Yearly need: 600. The part carries a rubber friction ring on a gearmotor's shaft and drives the skirt of a turning bowl.

Heights are from the deck's top, and everything is centred on the shaft unless stated. The shaft is 4 mm with a flat 1.5 mm from its axis, and ends at 9. The ring is 18 mm outside, 11 inside and 5 wide, and must run between 4.5 and 9.5. It presses on the skirt with 12 N and passes up to 0.04 N m. Only rubber may touch the skirt.

The shaft comes up through a deck slot 7 mm wide and 12 long, whose centre lies 2 mm behind the shaft. A kerb 3 mm high surrounds it. Buffer dripping from above must not fall into the slot while the bowl is driven. The bowl's floor is at 11. The ring wears and is replaced from above.

The ring needs a round seat that runs true to the shaft, so I turn the hub from 6061 aluminium and ream its 4.03 mm bore.

The seat is 12 mm across, 1 mm more than the ring's bore. The stretched rubber grips it, and a knurl stops it from creeping. The seat ends at 9.5, which leaves 1.5 mm under the bowl.

Below the ring a flange 1 mm thick carries it and roofs the slot. The slot reaches 8 mm behind the shaft and the flange 8.5. Its underside lies at 3.5, half a millimetre above the kerb. At 17 mm across it stays 0.5 mm inside the rubber, so metal never meets the skirt.

An M3 set screw bears on the shaft's flat. Its thread lies at 7, halfway up the seat, because a short screw there disappears under the ring and the hub needs no extra height.

CAD program (OpenSCAD, mm):

```openscad
// Drive hub. The deck's top lies at z = 260. The seat's knurl is not modelled.

$fn = 96;
eps = 0.01;

M3 = 3;
EDGE = 0.3;  // chamfer of the exposed edges

GEARMOTOR_SHAFT = 4;
ROOF_Z = 263.5;
SLEEVE_D = 18;
HUB_OUTSIDE = 12;
SLEEVE_Z = 264.5;
SLEEVE_T = 5;
HUB_SCREW_Z = SLEEVE_Z + SLEEVE_T / 2;
HUB_SCREW_LENGTH = 5.8;

flange_r = (SLEEVE_D - 1) / 2;
hub_r = HUB_OUTSIDE / 2;
bore_r = (GEARMOTOR_SHAFT + 0.03) / 2;
top_z = SLEEVE_Z + SLEEVE_T;

module half_section() {
    polygon([
        // outside
        [flange_r - EDGE, ROOF_Z],
        [flange_r, ROOF_Z + EDGE],
        [flange_r, SLEEVE_Z - EDGE],
        [flange_r - EDGE, SLEEVE_Z],
        [hub_r, SLEEVE_Z],
        [hub_r, top_z - EDGE],
        [hub_r - EDGE, top_z],
        // bore
        [bore_r + EDGE, top_z],
        [bore_r, top_z - EDGE],
        [bore_r, ROOF_Z + EDGE],
        [bore_r + EDGE, ROOF_Z]
    ]);
}

// Tapped hole that runs from the hub's back toward the axis
module screw_hole() {
    translate([0, hub_r + eps, HUB_SCREW_Z])
        rotate([90, 0, 0])
            cylinder(d = M3, h = HUB_SCREW_LENGTH + eps);
}

difference() {
    rotate_extrude() half_section();
    screw_hole();
}
```
